The last turning piece of a robot wrist carries the torch, and the torch hose passes through it. Distances run back from the tool face.

- Tool face: ISO 9409-1-40-4-M6, 50 mm across.
- Two ball bearings, bore 35, width 7: at 18 to 25 mm and 37 to 44 mm.
- Gear wheel, bore 35, at 44 to 65 mm, driven by a 6 × 6 × 14 key; its 53 teeth of module 1 lie at 56 to 65 mm.
- Grease seal for a 28 mm shaft at 67 to 71 mm; the housing ends at 74 mm.
- Housing bore round the front: 51 mm, from 9 to 17 mm.
- Hose: 16 mm, turning freely.
- Load: 6 kg at 60 mm in front of the face; peak torque 25 N m.
- Bearings and wheel are assembled from the rear.
- 100 a year.

Everything but the bolt pattern and keyseat is round, so it is turned from C45 bar in two chuckings. C45 holds M6 threads and a press seat without heat treatment.

A 22 mm bore gives the hose 3 mm all round. The front has the standard's 25 mm recess, four M6 on 40 mm and a 6 mm dowel hole. The flange is 16 mm thick and ends 1 mm short of the housing's floor.

Behind it, a 39 mm collar forms the front bearing's shoulder. One seat then carries both bearings and the wheel, which are all pressed on from the rear. It is ground to 35 k5, 35.002 to 35.013 mm; the 35.02 mm drawn is 0.007 mm over that and must not be made. The load acts 81.5 mm ahead of the front bearing, so the rear one, 19 mm behind, takes 59 × 81.5 / 19 = 253 N and the front one 312 N, before the gear's own push. That push is the greater load: 25 N m on the 53 mm pitch circle is 943 N, or 1004 N along the teeth's 20° line of pressure, 20 mm behind the rear bearing. It adds 1004 × 39 / 19 = 2061 N there and 1057 N at the front. At the peak the rear bearing so takes up to 2.3 kN, within the 3 kN or so that a 61807 bears at rest.

At the key, 25 N m is 1.4 kN. The 3.5 mm keyseat leaves 3 mm of wall over the bore, the same as under the 28 mm tail that runs in the seal.

The part in CadQuery (millimetres):

```python
"""Tool flange. ISO 9409-1-40-4-M6, hollow for the torch hose; its tail runs in the grease seal.

z runs forward from the wrist's centre: the tool face is z = 200, and what lies 18 mm behind it is z = 182."""

import cadquery as cq

SNUG = 0.02  # interference of a ball bearing's ring: k5 on the shaft, N7 in the bore
LEAD = 0.5  # lead-in chamfer
STOCK = 3  # the zero mark's cut starts so far outside the rim
KEYS = {8: (3, 1.4), 14: (5, 2.3), 19: (6, 2.8), 22: (6, 2.8), 35: (6, 2.8)}  # DIN 6885: shaft: key's width, depth in the hub; the 35 is hollow and takes a small key
ZERO_MARK = (4, 1.5)  # a drilled dimple; two of them stand in line at each axis's zero
TOOL_FACE = 200
RING_FLOOR = 133
FLANGE_BEARING, FLANGE_BEARINGS_AT = (35, 47, 7), (156, 175)  # 61807
FLANGE, FLANGE_THICK, FLANGE_CIRCLE, FLANGE_RECESS, FLANGE_BORE = 50, 16, 40, 25, 22  # ISO 9409-1-40-4-M6
FLANGE_WHEEL_AT = 135
FLANGE_SEAL = (28, 35, 4)
FLANGE_KEY = (14, 3.5)
TOOL_PIN, TOOL_PIN_HOLE = (6, 12), 7

tight, shoulder, back = (FLANGE_BEARING[0] + SNUG) / 2, FLANGE_BEARINGS_AT[1] + FLANGE_BEARING[2], TOOL_FACE - FLANGE_THICK
tail, end = FLANGE_SEAL[0] / 2, RING_FLOOR - FLANGE_SEAL[2] - 2
bore, recess, rim = FLANGE_BORE / 2, FLANGE_RECESS / 2, FLANGE / 2

# The four M6 are tapped; the dowel's hole is reamed.
flange = (
    cq.Workplane("XZ")
    .polyline([
        (bore, end + LEAD), (bore + LEAD, end),
        (tail - 1, end), (tail, end + 1),
        (tail, RING_FLOOR + LEAD),
        (tight - LEAD, RING_FLOOR + LEAD), (tight, RING_FLOOR + 2 * LEAD),
        (tight, shoulder), (tight + 2, shoulder), (tight + 2, back),
        (rim - LEAD, back), (rim, back + LEAD),
        (rim, TOOL_FACE - LEAD), (rim - LEAD, TOOL_FACE),
        (recess + LEAD, TOOL_FACE), (recess, TOOL_FACE - LEAD),
        (recess, TOOL_FACE - 4), (bore, TOOL_FACE - 4),
    ])
    .close()
    .revolve(360, (0, 0), (0, 1))
    .copyWorkplane(cq.Workplane("XY", origin=(0, 0, TOOL_FACE)))
    .polarArray(FLANGE_CIRCLE / 2, 45, 360, 4)
    .hole(6, 13)
    .pushPoints([(FLANGE_CIRCLE / 2, 0)])
    .hole(TOOL_PIN[0], TOOL_PIN_HOLE)
)

# The keyseat, cut outward from its floor
keyseat = (
    cq.Workplane("YZ", origin=(FLANGE_BEARING[0] / 2 - FLANGE_KEY[1], 0, FLANGE_WHEEL_AT + FLANGE_KEY[0] / 2))
    .slot2D(FLANGE_KEY[0], KEYS[FLANGE_BEARING[0]][0], 90)
    .extrude(2 * FLANGE_KEY[1])
)

# The zero mark ends in the drill's point
wide, deep = ZERO_MARK
zero_mark = (
    cq.Workplane("XY", origin=(-rim - STOCK, 0, TOOL_FACE - 5))
    .polyline([(0, 0), (0, wide / 2), (STOCK + deep, wide / 2), (STOCK + deep + 0.3 * wide, 0)])
    .close()
    .revolve(360, (0, 0), (1, 0))
)

result = flange.cut(keyseat).cut(zero_mark)
```
